Four corner posts carry the top of a laboratory instrument's case and guide its loose panels. We need 480 a year.

Datum: the post's vertical centre line, 15 mm inside both outer faces of the case.

- Base and top plate lie 180 apart; the post sets that distance.
- Two steel panels, 2 thick plus paint, meet at the corner at right angles. Each has its outer face 13 outward of the datum and its edge 9.5 inward of it. They slide in from above and must not rattle out sideways.
- An M6 screw rises along the centre line from the base. A dowel 11.6 across its corners comes down the same line from the top, 46 long.
- The base has two holes for M4 screws, at 10.5 inward and 5.5 outward, and the mirror of that. The screws reach 10.5 into the post, which must stand by itself when the top is off.
- Lifting the machine, which weighs 48 kg, puts 118 N on each corner.
- The post shows from outside.

Panels, screw and dowel all run the post's full direction, so every feature but two threads can belong to one constant section. At 480 a year, 86 m of profile, an extrusion die pays for itself against milling slots and a long bore in each post. 6063 is the usual alloy for a section with narrow slots.

- **Slots:** 2.5 wide and 6 deep. The panel enters 5.5, which leaves 0.5 at its edge and enough width for paint.
- **Bore 12:** it clears the dowel's corners by 0.4 in diameter, so the dowel centres the top, and the M6 screw passes freely.
- **Foot:** two M4 threads, 12 deep, lie on either side of the bore. Two screws keep the post upright and stop it turning while the top is off.
- **Inner corner:** cut off at 45°, since no panel or screw uses it. The section is then about 510 mm², and 118 N is nothing to it.
- **Outside:** the corner is rounded to R25 and the post is powder coated.

The model, in FreeCAD:

```python
"""Post."""

import FreeCAD as App
import Part
from FreeCAD import Vector

UP = Vector(0, 0, 1)
SIDES = (-1, 1)
PITCH = {3: 0.5, 4: 0.7, 5: 0.8, 6: 1, 8: 1.25}
CASE = 500
POST_H = 180
POST, POST_R = 30, 25
POST_AT = (CASE - POST) / 2
POST_BORE, POST_PORTS = 12, [(-10.5, 5.5), (5.5, -10.5)]
PANEL_T, PANEL_SET_BACK = 2, 2
PANEL_OUT = CASE / 2 - PANEL_SET_BACK
SLOT_W = 2.5
SLOT_DEEP = 6


def drill(part, points, way, d, depth):
    """The part with holes entering at points along way."""
    return part.cut([Part.makeCylinder(d / 2, depth, Vector(*p), way) for p in points])


def tap(part, points, way, m, depth, pitch=None):
    """Blind threads; the core hole runs two pitches deeper."""
    pitch = pitch or PITCH[m]
    part = drill(part, points, way, m, depth)
    return drill(part, points, way, round(m - pitch, 1), depth + 2 * pitch)


def upright_edges(part, points):
    """The full-height edges of the post that stand at points."""
    middles = [Vector(x, y, POST_H / 2) for x, y in points]
    return [e for e in part.Edges if any(e.CenterOfMass.distanceToPoint(m) < 0.01 for m in middles)]


half = POST / 2
slot_at = PANEL_OUT - PANEL_T / 2 - POST_AT

corners = [(half, half), (-half, half), (-half, 0), (0, -half), (half, -half)]
profile = Part.makePolygon([Vector(x, y, 0) for x, y in corners + corners[:1]])
post = Part.Face(profile).extrude(UP * POST_H)
post = post.makeFillet(POST_R, upright_edges(post, [(half, half)]))
post = post.makeFillet(1, upright_edges(post, [(s * half, -s * half) for s in SIDES]))

post = post.cut([
    Part.makeBox(SLOT_DEEP, SLOT_W, POST_H, Vector(-half, slot_at - SLOT_W / 2, 0)),
    Part.makeBox(SLOT_W, SLOT_DEEP, POST_H, Vector(slot_at - SLOT_W / 2, -half, 0)),
    Part.makeCylinder(POST_BORE / 2, POST_H),
])
post = tap(post, [(x, y, 0) for x, y in POST_PORTS], UP, 4, 12)

result = post.removeSplitter()
Part.show(result)
```
